We need the roller that takes the push of the sprocket teeth in a size 420 motorcycle-type chain. It should roll down the tooth flank and not rub.

It turns on a hardened bush of 5.64 mm outside diameter, centred on the joint. Two plates close it in, with their faces 3.2 mm each side of the chain's middle plane. The teeth are about 5.8 mm thick and run on that same plane. To seat in them, the roller may be at most 7.77 mm in diameter, finish included.

At worst one roller takes the full 3,730 N, arriving as a blow. Oil is occasional; dust and water are usual. The yearly number is 23.2 million, and the piece should need no grinding.

A roller that takes blows needs toughness as well as hardness, so it is C45, hardened right through to about 45 HRC.

The outside is 7.72 mm as plated, 0.05 mm under the limit. The bore is 5.8 mm, which gives 0.16 mm of play on the bush. That is enough to run as hardened, with no grinding, and lets oil in. The wall between them is an even 0.96 mm, which suits cold extrusion from a slug.

At 6.1 mm long it has 0.15 mm free at each end between the plates. The pressure on the bush at the full load is 3,730/(5.64 × 6.1) = 108 MPa. The outer rims have 0.2 mm chamfers, so that no sharp outer edge rubs the plates. Tumbling and nickel plating finish it.

CAD program (FreeCAD, mm):

```python
"""Roller."""

import FreeCAD as App
import Part
from FreeCAD import Vector

ROLLER_D = 7.72  # size 420: 7.77 at most, as formed and plated
ROLLER_BORE, ROLLER_L, ROLLER_EDGE = 5.8, 6.1, 0.2

upper = Part.makeCylinder(ROLLER_D / 2, ROLLER_L / 2)
lower = Part.makeCylinder(ROLLER_D / 2, ROLLER_L / 2, Vector(0, 0, -ROLLER_L / 2))
body = upper.fuse(lower)

rims = [e for e in body.Edges if abs(e.CenterOfMass.z) > ROLLER_L / 2 - 1e-4]
body = body.makeChamfer(ROLLER_EDGE, rims)

bore = Part.makeCylinder(ROLLER_BORE / 2, ROLLER_L + 2, Vector(0, 0, -ROLLER_L / 2 - 1))
result = body.cut(bore)
Part.show(result)
```
